Job: the upper shell of a small camera drone, including the means to press its power switch.

Take z = 0 at the frame's rim, y towards the tail, x across. The shell follows the frame's outline: 52.6 wide amidships, 41 at the nose (y -74), rounded at the tail (y 69.8). The frame has a lip 1.2 high, set in 1.3 from that outline, and cut away within 3.6 of the screw holes at y -14 and y -68.9.

What lies underneath:
- power switch, top at z 9.5, at (0, -32.5); 0.25 travel, 1.6 N;
- battery leads looping up to z 12 at y -20;
- satellite antenna, 18 square, top at z 7.3, centred at y 54, which needs a clear view through the shell.

The frame offers screw holes from below at (±22.5, -14), (±15, -68.9) and (±14.5, 54). In that order, the shell lands on them at z 0, 0 and 0.8, and the screws' heads bear at z -3.2, -1.2 and -0.4. A finger should need no more than 4 N on the switch. The aircraft has hardly a gram to spare. Yearly need: 50,000.

A large, thin shell that must let radio through is a job for moulded ABS. The wall is 1.0 mm to save mass. The top is crowned and peaks 14 mm above the rim, which leaves about 1 mm over the battery leads.

The button is part of the shell. A 0.8 mm keyhole slot frees a disc of 9.4 mm on a tongue 4.5 mm wide, whose root is 9.5 mm from the disc's centre. Round the root the wall thins to 0.9 mm so that it bends more easily. A plunger under the disc stops 0.35 mm above the switch, so the shell never holds it down. Pressing 0.6 mm bends the tongue with about 1.4 N; with the switch that makes 3 N. Raised ridges, 0.3 mm high, let a finger find it.

Six bosses of 3.7 mm meet the frame's holes. All screws enter from below, so none shows on top.

CAD program (build123d, mm):

```python
"""Top cover. Here the frame's rim lies at z = 35, not 0; x and y are as in the brief."""

import functools
import math
from itertools import accumulate
from build123d import *

WALL = 1.2
RIB = 1.0
DRAFT = 1.0
RIB_DRAFT = 0.6
SKIN_DRAFT = 3.0  # on textured faces
SHORT = 5
LONG = 7
PILOT_D = 1.35
BOSS_D = 3.7
TIP_ROOM = 0.6  # under a screw's tip
OUTLINE = [(20.7, -71), (22.2, -65), (23.8, -58), (25, -50), (25.8, -40), (26.3, -20), (26.3, 5), (26.1, 28), (25.3, 42), (24.3, 51), (23, 57), (21.2, 62), (18, 66), (13, 68.4), (6.5, 69.5), (0, 69.8)]
NOSE_Y, BROW_R = -74, 73
SEAM_Z = 33
RIM_Z = 35
BAND_Z, BAND_SLOPE, BROW_SLOPE = 37.5, 35, 6  # foot of the bevel band, and its lean from upright
CROWN = [(-78, 40.8), (-60, 45.6), (-42, 48.2), (-22, 48.9), (0, 49), (22, 49), (42, 48.6), (56, 47.4), (66, 44.9), (74, 41.6)]  # y and height of the centre line
CROWN_R = 70
RECESS_YS, RECESS_LENGTH, RECESS_SKEW = (-8.5, 3.5), 9.6, 1.3
RECESS_IN, RECESS_OUT = (21.4, 41.6), (25.4, 38.2)  # x and z of the floor's two edges
BUTTON_Y, BUTTON_R, BUTTON_SLOT = -32.5, 4.7, 0.8
TONGUE_W, TONGUE_ROOT_Y = 4.5, -23
BUTTON_RING_R, BUTTON_RIDGE, BUTTON_RIDGE_H = 2.7, 0.7, 0.3
COVER_WALL = 1.0
TONGUE_T, THIN_PANEL, PLUNGER_D, PLUNGER_PLAY = 0.9, 12, 2.2, 0.35
FLANK_SCREW, NOSE_SCREW, TAIL_SCREW = (22.5, -14), (15, -68.9), (14.5, 54)
FLANK_SEAT_Z, NOSE_SEAT_Z, TAIL_SEAT_Z = SEAM_Z - WALL, RIM_Z - WALL, 34.6
LEDGE_Z = 24
POST_Z = 37.5
BOARD_T = 1
DAMPER_H = 3
BOARD_Z = POST_Z + (DAMPER_H - BOARD_T) / 2
SWITCH_H = 5


def lean(height, angle=DRAFT):
    return abs(height) * math.tan(math.radians(angle))


def pair(point):
    return [(side * point[0], point[1]) for side in (1, -1)]


def polygon(*points):
    with BuildSketch() as plan:
        Polygon(*points, align=None)
    return plan.sketch


def oblong(x0, x1, y0, y1, radius=0):
    with BuildSketch() as plan, Locations(((x0 + x1) / 2, (y0 + y1) / 2)):
        if radius:
            RectangleRounded(abs(x1 - x0), abs(y1 - y0), radius)
        else:
            Rectangle(abs(x1 - x0), abs(y1 - y0))
    return plan.sketch


def prism(plan, z_root, z_tip, draft=0.0):
    """A plan extruded from z_root to z_tip, narrowing by the draft."""
    solid = Solid.extrude(plan.face().moved(Pos(0, 0, z_root)), (0, 0, z_tip - z_root))
    sides = [face for face in solid.faces() if abs(face.normal_at().Z) < 0.5]
    return solid.draft(sides, Plane((0, 0, z_root), z_dir=(0, 0, z_tip - z_root)), draft) if draft else solid


def pin(d, z_root, z_tip, draft=0.0):
    """A boss or a core pin: d at its tip, thicker toward its root."""
    plane, height = Plane((0, 0, z_root), x_dir=(1, 0, 0), z_dir=(0, 0, z_tip - z_root)), abs(z_tip - z_root)
    return Solid.make_cone(d / 2 + lean(height, draft), d / 2, height, plane) if draft else Solid.make_cylinder(d / 2, height, plane)


def pilot(z_mouth, z_tip):
    """The cored hole of a thread-forming screw: its size holds at half depth."""
    return pin(PILOT_D - lean(z_tip - z_mouth, RIB_DRAFT), z_mouth, z_tip, RIB_DRAFT)


def rib(start, end, z_root, z_tip, thickness=RIB):
    """A drafted rib of that thickness at its tip."""
    a, b = Vector(*start), Vector(*end)
    across = (b - a).normalized().rotate(Axis.Z, 90) * (thickness / 2 + lean(z_tip - z_root, RIB_DRAFT))
    return prism(polygon(a - across, b - across, b + across, a + across), z_root, z_tip, RIB_DRAFT)


def body_plan(z, inset=0.0, brow=None, rows=tuple(OUTLINE)):
    """The body's outline at height z, drawn in by inset, and by brow at the nose."""
    brow = inset if brow is None else brow
    loop = [Vector(x, y, z) for x, y in rows] + [Vector(-x, y, z) for x, y in rows[-2::-1]]
    marks = [0, *accumulate((b - a).length for a, b in zip(loop, loop[1:]))]
    curve = Edge.make_spline(loop, parameters=marks)
    points = [p + curve.tangent_at(p).rotate(Axis.Z, 90) * inset for p in loop[1:-1]]
    x = rows[0][0] - inset
    corner = Vector(x, NOSE_Y + brow + x * x / (2 * BROW_R), z)
    other = Vector(-x, corner.Y, z)
    side = Edge.make_spline([corner, *points, other], parameters=marks)
    return Face(Wire([side, Edge.make_three_point_arc(other, (0, NOSE_Y + brow, z), corner)]))


@functools.cache
def under_crown(drop=0.0, half=30):
    """All that lies under the cover's crowned top, or under a skin that much lower."""
    sections, sag = [], CROWN_R - math.sqrt(CROWN_R ** 2 - half ** 2)
    for y, z in CROWN:
        left, right = (-half, y, z - drop - sag), (half, y, z - drop - sag)
        foot = Wire.make_polygon([right, (half, y, LEDGE_Z), (-half, y, LEDGE_Z), left], close=False)
        sections.append(Wire([Edge.make_three_point_arc(left, (0, y, z - drop), right), *foot.edges()]))
    return Solid.make_loft(sections)


def recess(y, wall):
    """One wedge recess in the bevel band, grown by wall."""
    (x0, z0), (x1, z1) = RECESS_IN, RECESS_OUT
    slope, x0, x1, y0, y1 = (z0 - z1) / (x1 - x0), x0 - wall, x1 + 2, y - wall, y + RECESS_LENGTH + wall
    skew = RECESS_SKEW * (x1 - x0) / (RECESS_OUT[0] - RECESS_IN[0])
    shift = RECESS_SKEW * 2 / (RECESS_OUT[0] - RECESS_IN[0])
    floor = lambda x: z1 + slope * (RECESS_OUT[0] - x) - wall * math.hypot(1, slope)
    corners = [(x1, y0 - shift), (x1, y1 - shift), (x0, y1 - shift + skew), (x0, y0 - shift + skew)]
    with BuildPart() as wedge:
        add(prism(polygon(*corners), BAND_Z + 6, RIM_Z - 3, 2).fuse(prism(polygon(*corners), BAND_Z + 6, BAND_Z + 12)))
        split(bisect_by=Plane((x0, 0, floor(x0)), z_dir=(slope, 0, 1)))
    return wedge.part


@functools.cache
def cover_skin(wall=0.0):
    """The cover's outer body, or the room that lies a wall inside it."""
    top, knee = CROWN[4][1] + 1, BAND_Z - wall * math.tan(math.radians(BAND_SLOPE / 2))
    foot, rise = RIM_Z - bool(wall), top - knee
    upright = wall + lean(BAND_Z - RIM_Z, SKIN_DRAFT)
    with BuildPart() as skin:
        loft([body_plan(foot, wall), body_plan(knee, upright), body_plan(top, upright + lean(rise, BAND_SLOPE), upright + lean(rise, BROW_SLOPE))], ruled=True)
        add(under_crown(wall), mode=Mode.INTERSECT)
        wedges = [recess(y, wall) for y in RECESS_YS]
        add(wedges + [wedge.mirror(Plane.YZ) for wedge in wedges], mode=Mode.SUBTRACT)
    return skin.part


def keyhole(grow):
    with BuildSketch() as plan:
        with Locations((0, BUTTON_Y)):
            Circle(BUTTON_R + grow)
        add(oblong(-TONGUE_W / 2 - grow, TONGUE_W / 2 + grow, BUTTON_Y, TONGUE_ROOT_Y + (0 if grow else 1)))
        fillet([v for v in plan.vertices() if BUTTON_Y + 1 < v.Y < TONGUE_ROOT_Y - 1], 2.5 - grow)
    return plan.sketch


COVER_SCREWS = [(FLANK_SCREW, FLANK_SEAT_Z, LONG, RIM_Z), (NOSE_SCREW, NOSE_SEAT_Z, SHORT, RIM_Z), (TAIL_SCREW, TAIL_SEAT_Z, SHORT, TAIL_SEAT_Z + WALL)]  # place, seat, length, foot of the boss
SWITCH_Z = BOARD_Z + BOARD_T

top = CROWN[4][1] + 1
with BuildPart() as room:
    add(cover_skin(COVER_WALL))
    for place, _, _, foot in COVER_SCREWS:  # screw bosses
        with Locations(*pair(place)):
            add(pin(BOSS_D, top, foot, RIB_DRAFT), mode=Mode.SUBTRACT)
    for x, y in pair(FLANK_SCREW):
        add(rib((x, y), (1.2 * x, y), top, RIM_Z + 0.3, 2), mode=Mode.SUBTRACT)
    for x, y in pair(NOSE_SCREW):
        add(rib((x, y), (x, NOSE_Y), top, RIM_Z + 0.3, 2), mode=Mode.SUBTRACT)
    half = THIN_PANEL / 2  # the wall is thinned round the tongue's root so that it bends
    add(prism(oblong(-half, half, TONGUE_ROOT_Y - half, TONGUE_ROOT_Y + half, 2), SWITCH_Z, top) & under_crown(TONGUE_T))
    with Locations((0, BUTTON_Y)):  # the plunger over the switch
        add(pin(PLUNGER_D, top, SWITCH_Z + SWITCH_H + PLUNGER_PLAY, DRAFT), mode=Mode.SUBTRACT)
with BuildPart() as ridges:  # a finger finds the button by these
    with BuildSketch(Plane((0, BUTTON_Y, top))):
        Circle(BUTTON_RING_R + BUTTON_RIDGE / 2)
        Circle(BUTTON_RING_R - BUTTON_RIDGE / 2, mode=Mode.SUBTRACT)
        with Locations((0, BUTTON_RING_R)):
            Rectangle(4 * BUTTON_RIDGE, BUTTON_RING_R, mode=Mode.SUBTRACT)
        with Locations((0, BUTTON_RING_R / 2 + BUTTON_RIDGE / 2)):
            SlotOverall(BUTTON_RING_R + BUTTON_RIDGE, BUTTON_RIDGE, rotation=90)
        Circle(BUTTON_RIDGE)
    extrude(amount=-4)
    add(under_crown(-BUTTON_RIDGE_H), mode=Mode.INTERSECT)
with BuildPart() as cover:
    add([cover_skin(), ridges.part])
    add(room.part, mode=Mode.SUBTRACT)
    for place, seat, length, foot in COVER_SCREWS:
        with Locations(*pair(place)):
            add(pilot(foot - 1, seat + length + TIP_ROOM), mode=Mode.SUBTRACT)
    with BuildSketch(Plane.XY.offset(top)):  # the slot that frees the button's tongue
        add(keyhole(BUTTON_SLOT))
        add(keyhole(0), mode=Mode.SUBTRACT)
    extrude(amount=-5, mode=Mode.SUBTRACT)

result = cover.part
```
